Design the support that carries one metre of gear rack along the inner side of a welded box beam. A robot carriage drives itself along this rack.

Distances across are from the beam's inner wall; heights are from the face that the rack lies on.

- Rack: 29 × 29 mm, 1,000 long. Its back is 5.4 mm from the wall and must be located sideways.
- Rack holes: eight for M8 screws at 125 mm pitch and two for 8 mm dowels 930 mm apart, all 14.4 mm from the wall. The screws reach 15 mm below the face.
- Beam: its top is at −19. The corner radius is 16, so the wall is flat only below −35.
- Pinion: its teeth come within 28.4 mm of the wall, 0.5 mm above the face.
- Load: 7.9 kN along the rack, 3 kN pushing it towards the wall, and 2.8 kN up or down.
- 180 a year; three in line must agree in height and alignment.

The rack sits above the beam's rounded corner, so the seat has to reach down past it to find flat wall for a weld. S235 flat bar 60 mm high, with its top edge at +8, ends at −52 and overlaps the flat wall by 17 mm.

At 25 mm wide, the bar stays 3.4 mm short of the pinion's teeth.

An 8 mm deep step is milled along the top. Its floor carries the rack, and the 5.4 mm left standing at the wall is a shoulder that takes the 3 kN. Milling comes after welding and stress relief, in one clamping for all three seats, because sawn and welded bars would not line up.

The M8 threads are 19 mm deep for screws that reach 15. The dowel holes, 15 mm deep, are reamed last, through the rack itself once its joints are set.

The part in OpenSCAD (millimetres):

```openscad
// Rack seat. Its origin lies on the milled step, on the line of the rack's screws. The rack's back bears on the shoulder.
// The dowel holes are drilled and reamed through the rack, once its joints are set with a gauge rack.

$fn = 96;
eps = 0.01;

BEAM_X = 402;
BEAM_W = 120;
BEAM_IN = BEAM_X - BEAM_W / 2;
TOOTH_PITCH = 10;
PINION_TEETH = 28;
PINION_R = PINION_TEETH * TOOTH_PITCH / (2 * PI);
DRIVE_X = -266;
PITCH_X = DRIVE_X - PINION_R;
RACK_L = 3000;
RACK_BACK = 26;
RACK_HOLE = 17;
RACK_SCREW_PITCH = 125;
RACK_DOWEL_PITCH = 930;
RACK_SEAT_L = floor(RACK_L / 3);
RACK_SEAT_W = 25;
RACK_SEAT_H = 60;
RACK_SHOULDER = 8;
DOWEL_DEPTH = 15;
RACK_HOLE_X = PITCH_X - RACK_HOLE;
PITCH = 1.25;     // M8
TAP_DRILL = 6.8;  // M8
DRILL_POINT = 118;

function row(count, pitch, middle = 0) =
    [for (k = [0 : count - 1]) middle + (k - (count - 1) / 2) * pitch];

// A blind hole below z = 0: a thread or reamed length in a deeper pilot that ends in the drill's point.
module drilled(d, depth, pilot_d, pilot_depth) {
    point = pilot_d / 2 / tan(DRILL_POINT / 2);
    rotate_extrude()
        polygon([
            [0, eps], [d / 2, eps], [d / 2, -depth], [pilot_d / 2, -depth],
            [pilot_d / 2, -pilot_depth], [0, -pilot_depth - point]
        ]);
}

module tapped(d, depth) {
    drilled(d, depth, TAP_DRILL, depth + 3 * PITCH);
}

RACK_SCREWS = row(floor(RACK_SEAT_L / RACK_SCREW_PITCH), RACK_SCREW_PITCH);
RACK_DOWELS = row(2, RACK_DOWEL_PITCH);
RACK_SEAT_OFFSET = RACK_SEAT_W / 2 - BEAM_IN - RACK_HOLE_X;
RACK_THREAD = 19;

difference() {
    translate([RACK_SEAT_OFFSET - RACK_SEAT_W / 2, -RACK_SEAT_L / 2, RACK_SHOULDER - RACK_SEAT_H])
        cube([RACK_SEAT_W, RACK_SEAT_L, RACK_SEAT_H]);
    translate([RACK_HOLE - RACK_BACK, -RACK_SEAT_L / 2 - eps, 0])
        cube([RACK_SEAT_W, RACK_SEAT_L + 2 * eps, RACK_SHOULDER + eps]);
    for (y = RACK_SCREWS)
        translate([0, y, 0])
            tapped(8, RACK_THREAD);
    for (y = RACK_DOWELS)
        translate([0, y, 0])
            drilled(8, DOWEL_DEPTH, 7.8, DOWEL_DEPTH + 0.5);
}
```
